End frame of a towed pipe scanner; it carries three sprung wheel units and closes the body's end. Datum: body axis and the frame's outer face.

- Body ring: a 139.94 mm spigot, 10 mm long, enters from behind. A 139.8 mm disc enters 5 mm from in front.
- Three body bars behind it, each held by an M6 cap screw 78.5 mm from the axis, at 0, 120 and 240 degrees.
- At the same angles, a wheel block 35 mm wide lies on the outer face from radius 79.5 to 140 mm, and hooks over the frame's edge at radius 128. Its two M5 screws are at 91.5 and 121.5 mm.
- Three 19 mm tie rods behind, at radius 106.5 mm, each with a countersunk M8 screw.
- Each wheel pushes inward with up to 480 N, 49 mm ahead of the outer face.
- Wet, dusty pipe of 343 mm bore. 24 a year.

The wheel blocks lie over the rod screws and partly over the bar screws, so everything under them has to lie below the outer face. That sets much of this plate. It is 15 mm 6061, milled, with the bore and the leg holes made in one setting so that the wheels stand true to the body. At 24 a year a casting pattern would not pay.

The M6 heads are 6 mm high and sink 7 mm; the M8 heads lie 0.2 mm under the face. A wheel's moment is 480 × 49 = 23.5 N m. Tipping about the block's inner edge, it puts at most 23,500 / 42 = 560 N on the outer M5 screw, which enters 10 mm of thread in the plate.

Three lobes reach out to 128 mm, with flat tips for the blocks' hooks. Between them the outline draws in to about 15 mm of metal round the 140 mm bore. Two windows lighten each lobe and leave a 38 mm web, wider than the block. Shallow 19.2 mm seats behind locate the rods. The frame is anodised against the wet.

The model, in build123d:

```python
"""Frame."""

from math import cos, radians, sin, sqrt
from build123d import *

def polar(radius, angle):
    return (radius * cos(radians(angle)), radius * sin(radians(angle)))


LEG_ANGLES = (0, 120, 240)
FRAME_T, FRAME_BORE, FRAME_EDGE = 15, 140, 1
LOBE_TIP, LOBE_HALF, LOBE_R, WAIST_R = 128, 18, 27, 350
WINDOW, WINDOW_R = [(19, 111), (31.5, 113), (44.5, 69.5), (19, 79)], 5
FRAME_SCREW_SINK, FRAME_SPOT = 7, 13.5
ROD_R = 106.5
ROD_D = 19
ROD_SEAT = 1.5
PANEL_FLAT = 85
PANEL_T = 1.5
BAR_T = 10
BAR_OUT = PANEL_FLAT - PANEL_T
BAR_R = BAR_OUT - BAR_T / 2
BLOCK_SCREWS = [(0, 91.5), (0, 121.5)]
CLEAR = {2: 2.4, 2.5: 2.9, 3: 3.4, 4: 4.5, 5: 5.5, 6: 6.6, 8: 9}
SUNK_HEAD = 2.24  # ISO 10642
DOWN = (Align.CENTER, Align.CENTER, Align.MAX)
FLIP = Rot(180, 0, 0)
SUB = Mode.SUBTRACT


def seats(points, z=0, turn=Rot(0, 0, 0)):
    """Places on a face at height z; holes and screws run toward each place's -z."""
    return [Pos(x, y, z) * turn for x, y in points]


def legs(places):
    return [Rot(0, 0, a) * p for a in LEG_ANGLES for p in places]


def hole(places, d, depth):
    with Locations(*places):
        Cylinder(d / 2, depth, align=DOWN, mode=SUB)


def countersink(places, d, above=0.0):
    with Locations(*[p * Pos(0, 0, above) for p in places]):
        Cone(0, d / 2 + above, d / 2 + above, align=DOWN, mode=SUB)


def sunk(places, m, depth, above=0.0):
    hole(places, CLEAR[m], depth)
    countersink(places, SUNK_HEAD * m, above)


def counterbored(places, m, depth, d, sink):
    hole(places, CLEAR[m], depth)
    hole(places, d, sink)


def frame_outline():
    """Three lobes, joined by hollow arcs."""
    corner = Vector(LOBE_HALF, LOBE_TIP - LOBE_R)
    out, along = Vector(polar(1, 30)), Vector(polar(1, 120))
    centre = out * (corner.dot(out) + sqrt((WAIST_R + LOBE_R) ** 2 - corner.dot(along) ** 2))
    touch, tip = corner + (centre - corner).normalized() * LOBE_R, Vector(LOBE_HALF, LOBE_TIP)
    twin = lambda p: Vector(-p.X, p.Y)
    with BuildSketch() as outline:
        with BuildLine():
            for a in LEG_ANGLES:
                at = lambda p, more=0: p.rotate(Axis.Z, a + more)
                RadiusArc(at(twin(touch)), at(twin(tip)), LOBE_R)
                Line(at(twin(tip)), at(tip))
                RadiusArc(at(tip), at(touch), LOBE_R)
                RadiusArc(at(touch), at(twin(touch), -120), -WAIST_R)
        make_face()
    return outline.sketch


with BuildSketch() as window:
    Polygon(*WINDOW[::-1], align=None)
    fillet(window.vertices(), WINDOW_R)
    mirror(about=Plane.YZ)
with BuildPart() as frame:
    with BuildSketch():
        add(frame_outline())
        with PolarLocations(0, 3):
            add(window.sketch, mode=SUB)
    extrude(amount=FRAME_T, dir=(0, 0, -1))
    chamfer(frame.edges().group_by(Axis.Z)[0] + frame.edges().group_by(Axis.Z)[-1], FRAME_EDGE)
    hole([Pos()], FRAME_BORE, FRAME_T)
    countersink([Pos(), Pos(0, 0, -FRAME_T) * FLIP], FRAME_BORE + 1)
    counterbored(legs([Pos(0, BAR_R)]), 6, FRAME_T, FRAME_SPOT, FRAME_SCREW_SINK)
    hole(legs(seats(BLOCK_SCREWS)), 5, FRAME_T)
    countersink(legs(seats(BLOCK_SCREWS, -FRAME_T, FLIP)), 7.5)
    sunk(legs([Pos(0, ROD_R, -0.2)]), 8, FRAME_T, 0.2)
    hole(legs(seats([(0, ROD_R)], -FRAME_T, FLIP)), ROD_D + 0.2, ROD_SEAT)

result = frame.part
```
